Mast rollers, eight to a truck and 1,200 a year, each need a short pin on the side of a steel plate. Four of the plates' positions are 15 mm thick and four 20 mm; all have a 40 mm hole. Take the plate's outer face as zero.

The roller has a 40 mm bore. Its inner ring is 24 mm wide, and its rim is 32 mm wide, starting 1.5 mm nearer the plate than the ring. The rim must run wholly on a track that begins at 10 mm. The track's side wall stands at 45 mm. For the four rollers on the 20 mm plates, that wall is the back of the 15 mm plates, and their pads pass right over the pins' holes there.

On the pin's end goes a bronze pad, 50 mm across and 8.7 mm thick, with a countersunk M8 × 20 screw. It clamps the inner ring and rubs on the side wall with 0.3 mm of play.

The roller bears up to 15 kN.

Working back from the side wall: 45 − 0.3 − 8.7 leaves 36 mm for collar and ring, and the ring takes 24. So the collar is 12 mm high. That starts the rim at 10.5 mm, just inside the track's edge.

The journal is 40 mm thick and ends 0.3 mm below the ring's face, so the pad clamps the ring and not the pin. An M8 thread, 15 mm deep, takes the pad's screw.

Bending is mild. At the plate's face it is 15 kN × 26.5 mm = 398 N m, or 63 MPa if the 40 mm core takes it alone. With so little stress the steel can be picked for welding, and S355 suits the plates.

A spigot of 39.94 mm reaches 10 mm into the hole and squares the pin before it is welded. In the thinner plate that still leaves a 5 mm recess at the back for weld. There the weld must stay within the recess or be ground flush, as the other rollers' pads pass over it with only 0.3 mm of play, and a proud bead would catch them. The 50 mm collar bears on the plate and gives a second seam. All of it is round, so it is turned from bar.

The model, in build123d:

```python
"""Roller stub."""

import math
from functools import cache
from build123d import *

DOWN = (0, 0, -1)
PITCH = {3: 0.5, 4: 0.7, 5: 0.8, 6: 1, 8: 1.25, 10: 1.5, 12: 1.75, 16: 2, 18: 1.5}
ROLLER_W = 24
STUB_D = 40
STUB_COLLAR = 12


def boss(points, way, d, length, mode=Mode.ADD):
    with Locations(*[Plane(p, z_dir=way) for p in points]):
        Cylinder(d / 2, length, align=(Align.CENTER, Align.CENTER, Align.MIN), mode=mode)


def drill(points, way, d, depth):
    boss(points, way, d, depth, Mode.SUBTRACT)


def sink(points, way, d, tip=0, angle=90):
    """A cone from d down to tip: a countersink, a lead-in or a drill's point."""
    with Locations(*[Plane(p, z_dir=way) for p in points]):
        Cone(d / 2, tip / 2, (d - tip) / 2 / math.tan(math.radians(angle / 2)), align=(Align.CENTER, Align.CENTER, Align.MIN), mode=Mode.SUBTRACT)


def tap_blind(points, way, d, depth):
    """A blind thread, with the core hole drilled three pitches further."""
    core, deep = d - PITCH[d], depth + 3 * PITCH[d]
    drill(points, way, d, depth)
    drill(points, way, core, deep)
    sink([Vector(p) + Vector(way) * deep for p in points], way, core, angle=118)


def outline(points, plane=Plane.XY):
    """A polygon; a third number rounds that corner."""
    with BuildSketch(plane) as sketch:
        Polygon(*[p[:2] for p in points], align=None)
        for x, y, r in (p for p in points if len(p) > 2):
            fillet(sketch.vertices().sort_by_distance((x, y, 0))[0], r)
    return sketch.sketch


def turned(points, edge=0.5):
    """The half section (r, z) of a round piece, every square outside corner chamfered as a lead-in."""
    area = sum(a[0] * b[1] - b[0] * a[1] for a, b in zip(points, points[1:] + points[:1]))
    corners = []
    for before, here, after in zip(points[-1:] + points[:-1], points, points[1:] + points[:1]):
        a, b = Vector(here) - Vector(before), Vector(after) - Vector(here)
        if edge and here[0] and abs(a.dot(b)) < 1e-6 and a.cross(b).Z * area > 0 and min(a.length, b.length) >= 3 * edge:
            corners += [tuple(Vector(here) - a.normalized() * edge)[:2], tuple(Vector(here) + b.normalized() * edge)[:2]]
        else:
            corners.append(here)
    return outline(corners, Plane.XZ)


@cache
def make_roller_stub():
    end = STUB_COLLAR + ROLLER_W - 0.3
    with BuildPart() as part:
        revolve(turned([(0, -10), (STUB_D / 2 - 0.03, -10), (STUB_D / 2 - 0.03, 0), (25, 0), (25, STUB_COLLAR), (20, STUB_COLLAR), (20, end), (0, end)]), Axis.Z)
        tap_blind([(0, 0, end)], DOWN, 8, 15)
    return part.part


result = make_roller_stub()
```
